- Output of a robot joint: it ties the gear to the next link, and the joint's water seal runs on it. Distances run rearward from the face that meets the link.
- Link: 40 mm pilot bore, eight M4 threads on a 50 mm circle, 4 mm dowel midway, O-ring in a groove that reaches 60.5 mm diameter. This joint is screwed together from behind, before the drive goes in.
- Lip seal 65 x 80 x 8, its lip 3 mm back; the flange is pushed in through it from the front.
- Housing wall with a 44 mm opening, 9 to 17 mm back.
- Bearing ring at 17 mm, 14 mm bore; nine M4 on a 22 mm circle reach 6 mm into this part.
- A 14.03 mm cable tube is pressed into the middle.
- Torque 55 N m peak; tilt up to 204 N m in the worst of three joints.
- Grit and water outside, -20 to 70 °C.
- 300 a year.

Water, grit and a rubbing lip decide the material: stainless 316, turned, with the 65 mm rim hard chromed and ground. A bare aluminium rim would soon be scored.

The rim belongs to a disc 8 mm thick. Its rear edge is a cone, 4 mm long and 4.5 mm smaller in diameter, so it opens the lip instead of cutting it. The M4 heads sink 4.4 mm into the disc's back and clear the housing wall.

A 36 mm hub passes the 44 mm opening and ends on the bearing ring. Its web is 10 mm thick, with nine M4 threads and the 14 mm bore for the tube. In front a 27 mm recess takes out weight. It leaves a neck 4.5 mm thick, the weakest section: 204,000 / 3,130 = 65 MPa at the worst tilt.

A 39.9 mm spigot centres the link, so the dowel only sets its angle.

The part in CadQuery (millimetres):

```python
"""Small output flange. z = 0 is the housing's front face, 1 behind the face that meets the link; the link lies toward +z."""

import cadquery as cq

GAP = 1  # between a housing and the link that it turns
SEAL_DEPTH = 8
WALL_DEPTH = 16
SEAL_CONE = (4.5, 4)
COUPLING_WALL = 10
PILOT_HEIGHT = 3
DOWEL = 4
DOWEL_PRESS = 0.02
PILOT_PLAY = 0.1
CLEARANCE = {2.5: 2.9, 3: 3.4, 4: 4.5, 5: 5.5, 6: 6.6, 8: 9}

# strain wave gear size 17, motor 43
track = 65
link_pcd, link_n, link_screw, link_sink = 50, 8, (4, 12), (8, 4.4)
pilot, hub, tube = 40, 36, 14
boss_pcd, boss_n, boss_screw = 22, 9, (4, 20)

WEB_Z = -WALL_DEPTH + COUPLING_WALL
DISC_Z = GAP - SEAL_DEPTH
CONE_Z = DISC_Z + SEAL_CONE[1]
TOP_Z = GAP + PILOT_HEIGHT

# The recess just clears the mouths of the threaded holes, and leaves a neck of 4.5 between hub and disc.
recess_r = (boss_pcd + boss_screw[0] + 1) / 2
pilot_r = (pilot - PILOT_PLAY) / 2
hub_r, track_r, tube_r = hub / 2, track / 2, tube / 2

profile = [
    (hub_r - 0.5, -WALL_DEPTH),
    (hub_r, -WALL_DEPTH + 0.5),
    (hub_r, DISC_Z),
    (track_r - SEAL_CONE[0] / 2, DISC_Z),
    (track_r, CONE_Z),
    (track_r, GAP - 0.3),
    (track_r - 0.3, GAP),
    (pilot_r, GAP),
    (pilot_r, TOP_Z - 0.5),
    (pilot_r - 0.5, TOP_Z),
    (recess_r + 1.5, TOP_Z),
    (recess_r, TOP_Z - 1.5),
    (recess_r, WEB_Z),
    (tube_r + 0.5, WEB_Z),
    (tube_r, WEB_Z - 0.5),
    (tube_r, -WALL_DEPTH + 0.3),
    (tube_r + 0.3, -WALL_DEPTH),
]

web = cq.Workplane("XY", origin=(0, 0, WEB_Z))
link_face = cq.Workplane("XY", origin=(0, 0, GAP))
disc_back = cq.Workplane("XY", origin=(0, 0, DISC_Z)).workplane(invert=True)

flange = cq.Workplane("XZ").polyline(profile).close().revolve(360, (0, 0), (0, 1))

flange = (
    flange.copyWorkplane(web)
    .polarArray(boss_pcd / 2, 0, 360, boss_n)
    .hole(boss_screw[0], COUPLING_WALL)
)

flange = (
    flange.copyWorkplane(disc_back)
    .polarArray(link_pcd / 2, 0, 360, link_n)
    .cboreHole(CLEARANCE[link_screw[0]], *link_sink, SEAL_DEPTH)
)

flange = (
    flange.copyWorkplane(link_face)
    .polarArray(link_pcd / 2, 180 / link_n, 360, 1)
    .hole(DOWEL - DOWEL_PRESS, SEAL_DEPTH)
)

result = flange
```
